This housing bolts a wheel motor to a vehicle and carries its output shaft. Datum: mounting face z = 0, wheel toward -z.

- Chassis: chamfered 70 H7 bore, 15 mm deep; four M6 screws on a 96 mm circle at 45°, needing 14 mm of thread.
- Shaft seal, 46 mm outside, 7 wide, front face at z = -15.
- Front bearing, 55 × 9, z = -6 to 3, located both ways. A shaft circlip sweeps 38.6 mm diameter just ahead of it.
- Rear bearing, 65 × 7, z = 14.3 to 21.3, not located axially.
- Rotating carrier, 62 mm, from z = 22.
- Gear section: joint at z = 27.5, 75.97 mm spigot reaching z = 23, 76 × 1.5 O-ring, four M5 screws on the same circle reaching z = 19, 3 mm dowel at (20, -38.2) standing out 4 mm.

Bearing loads are 1,810 N front and 1,110 N rear, opposed. Splashed, up to 80 °C. Room: 95 mm square. 10,000 a year.

Two loaded bearings, a seal and a spigot must share one axis, so the shape is a casting with all its seats turned. Round the seal the pilot is (70 - 46)/2 = 12 mm thick. Pressure casting tends to leave pores in such a section, so I use A356 in a gravity die.

The bearing seats are bored 0.015 mm under size. A lip of 42 mm bore stops the front bearing and clears the circlip on the shaft by 1.7 mm; a 58 mm groove behind the bearing takes a bore circlip. The rear seat has 0.5 mm free ahead of its bearing, so the two cannot fight.

The 85 mm square flange stands back 0.5 mm from its four screw pads and the pilot's narrow collar, which alone touch the chassis's face. M6 threads from the front, 15 mm deep, and M5 threads from the rear share the same four axes. The O-ring lies in a rebate 1.15 mm deep, which squeezes it by 0.35 mm.

The part in CadQuery (millimetres):

```python
"""Front housing."""

import math
import cadquery as cq

PILOT_FACE = -15
SEAM = 27.5
SIDE = 85
CORNER = 10.5
EDGE = 0.5  # chamfers and lead-ins
BOLT_CIRCLE = 96  # four M6 from the front, four M5 from the rear
MOUNT_THREAD, MOUNT_DEPTH, MOUNT_DRILL_DEPTH = 6, 15, 16.6
CASE_THREAD = 5
REGISTER = 76  # bore for the gear section's spigot
SEAT_GRIP = 0.015
REBATE, REBATE_DEPTH, REBATE_EDGE = 80, 1.15, 0.2  # O-ring seat round that spigot
DOWEL_PROUD = 4
DOWEL_SLIP = 3.2
DOWEL_AT = (20, -38.2)
DRAFT_OUT = 1.1
PILOT, COLLAR = 70, 72
PILOT_ROOT = 0.4
PAD_WIDTH, PAD_HEIGHT = 14, 0.5
FRONT_BEVEL, FRONT_BEVEL_ANGLE = 1.2, 30
LIP_BORE = 42
FIRST_SEAT_END, SEAT_RELIEF = 8.5, 57
REGISTER_FLOOR = 22.5
BEARING_OD = 55
BEARING_WIDTH = 9
CARRIER_BEARING_OD = 65
FIRST_BEARING, SECOND_BEARING = -6, 14.3
FIRST_BEARING_END = FIRST_BEARING + BEARING_WIDTH
SEAL_OD, SEAL_WIDTH, SEAL_MOUTH, SEAL_MOUTH_DEPTH = 46, 7, 46.6, 0.8
SEAL_FLOOR = PILOT_FACE + SEAL_WIDTH + 0.3
BORE_GROOVE = 58
BORE_GROOVE_WIDTH = 2.15
WEB_FRONT = SECOND_BEARING - EDGE
TAP_DRILL = {1.6: 1.25, 3: 2.5, 5: 4.2, 6: 5.1, 8: 6.8}


def tan(degrees):
    return math.tan(math.radians(degrees))


def polar(radius, degrees):
    return radius * math.cos(math.radians(degrees)), radius * math.sin(math.radians(degrees))


BOLTS = [polar(BOLT_CIRCLE / 2, 45 + 90 * k) for k in range(4)]


def level(z, facing=1):
    """The plane across the axis at z, facing the rear (1) or the front (-1)."""
    return cq.Plane(origin=(0, 0, z), xDir=(1, 0, 0), normal=(0, 0, facing))


def turned(*points):
    """A solid turned about the axis from the (diameter, z) corners of its half section."""
    return (
        cq.Workplane("XZ")
        .polyline([(d / 2, z) for d, z in points])
        .close()
        .revolve(360, (0, 0), (0, 1))
    )


def square(side, corner):
    return cq.Sketch().rect(side, side).vertices().fillet(corner)


def drafted(outline, start, end, draft):
    """The outline, true at z = start, narrowing by the draft angle toward z = end."""
    facing = 1 if end > start else -1
    return cq.Workplane(level(start, facing)).placeSketch(outline).extrude(abs(end - start), taper=draft)


def drilled(d, depth, mouth=0.3):
    """A blind hole below z = 0 with its chamfer and drill point."""
    return turned((0, 0), (d + 2 * mouth, 0), (d, -mouth), (d, -depth), (0, -depth - d / 2 * tan(20)))


def tapped(d, depth, drill_depth):
    """A blind coarse thread below z = 0, over its core hole."""
    core = TAP_DRILL[d]
    return turned(
        (0, 0), (d, 0), (d, -depth), (core, -depth), (core, -drill_depth),
        (0, -drill_depth - core / 2 * tan(20)))


def on_face(tool, points, z, facing=1):
    """The tool at each of the points on the plane at z."""
    return cq.Workplane(level(z, facing)).pushPoints(points).eachpoint(tool.val(), True)


def front_housing_flange():
    parting = SEAM - EDGE
    lean = 2 * (parting - FRONT_BEVEL) * tan(DRAFT_OUT)
    # the flange stands back from its four pads
    pads = (
        cq.Workplane(level(PAD_HEIGHT, -1))
        .polarArray(BOLT_CIRCLE / 2 + PAD_WIDTH / 2, 45, 360, 4)
        .slot2D(2 * PAD_WIDTH, PAD_WIDTH)
        .extrude(2, taper=10)
    )
    skim = cq.Workplane(level(PAD_HEIGHT, -1)).rect(2 * SIDE, 2 * SIDE).extrude(2).cut(pads)
    return (
        drafted(square(SIDE, CORNER), parting, FRONT_BEVEL, DRAFT_OUT)
        .union(drafted(square(SIDE - lean, CORNER - lean / 2), FRONT_BEVEL, 0, FRONT_BEVEL_ANGLE))
        .union(drafted(square(SIDE, CORNER), parting, SEAM, 45))
        .cut(skim)
    )


def front_housing_bores():
    """From the joint face inward: O-ring seat, register, the two bearing seats and the lip between bearing and seal"""
    first, second, rebate_floor = BEARING_OD - SEAT_GRIP, CARRIER_BEARING_OD - SEAT_GRIP, SEAM - REBATE_DEPTH
    return [(REBATE, SEAM), (REBATE, rebate_floor), (REGISTER + 2 * REBATE_EDGE, rebate_floor), (REGISTER, rebate_floor - REBATE_EDGE), (REGISTER, REGISTER_FLOOR),
            (second + 2 * EDGE, REGISTER_FLOOR), (second, REGISTER_FLOOR - 2 * EDGE), (second, WEB_FRONT), (SEAT_RELIEF, WEB_FRONT),
            (SEAT_RELIEF, FIRST_SEAT_END + 2), (first, FIRST_SEAT_END), (first, FIRST_BEARING), (LIP_BORE, FIRST_BEARING), (LIP_BORE, SEAL_FLOOR)]


# collar and pilot (70 h7)
pilot = (
    cq.Workplane("XZ")
    .moveTo(0, PILOT_FACE)
    .lineTo(PILOT / 2 - EDGE, PILOT_FACE)
    .lineTo(PILOT / 2, PILOT_FACE + EDGE)
    .lineTo(PILOT / 2, -PILOT_ROOT)
    .tangentArcPoint((PILOT_ROOT, PILOT_ROOT))
    .lineTo(COLLAR / 2, 0)
    .lineTo(COLLAR / 2, PAD_HEIGHT)
    .lineTo(0, PAD_HEIGHT)
    .close()
    .revolve(360, (0, 0), (0, 1))
)
housing = front_housing_flange().union(pilot)

# bores, seal seat and circlip groove
housing = housing.cut(turned(
    (0, SEAM), *front_housing_bores(), (SEAL_OD, SEAL_FLOOR),
    (SEAL_OD, PILOT_FACE + SEAL_MOUTH_DEPTH), (SEAL_MOUTH, PILOT_FACE), (0, PILOT_FACE)))
housing = housing.cut(
    cq.Workplane(level(FIRST_BEARING_END)).circle(BORE_GROOVE / 2).extrude(BORE_GROOVE_WIDTH))

housing = (
    housing
    .cut(on_face(drilled(MOUNT_THREAD, MOUNT_DEPTH - 1, 0.4), BOLTS, 0, -1))
    .cut(on_face(tapped(MOUNT_THREAD, MOUNT_DEPTH, MOUNT_DRILL_DEPTH), BOLTS, 0, -1))
    .cut(on_face(drilled(CASE_THREAD, SEAM - MOUNT_DEPTH), BOLTS, SEAM))
    .cut(on_face(drilled(DOWEL_SLIP, DOWEL_PROUD + 1), [DOWEL_AT], SEAM))
)

result = housing
```
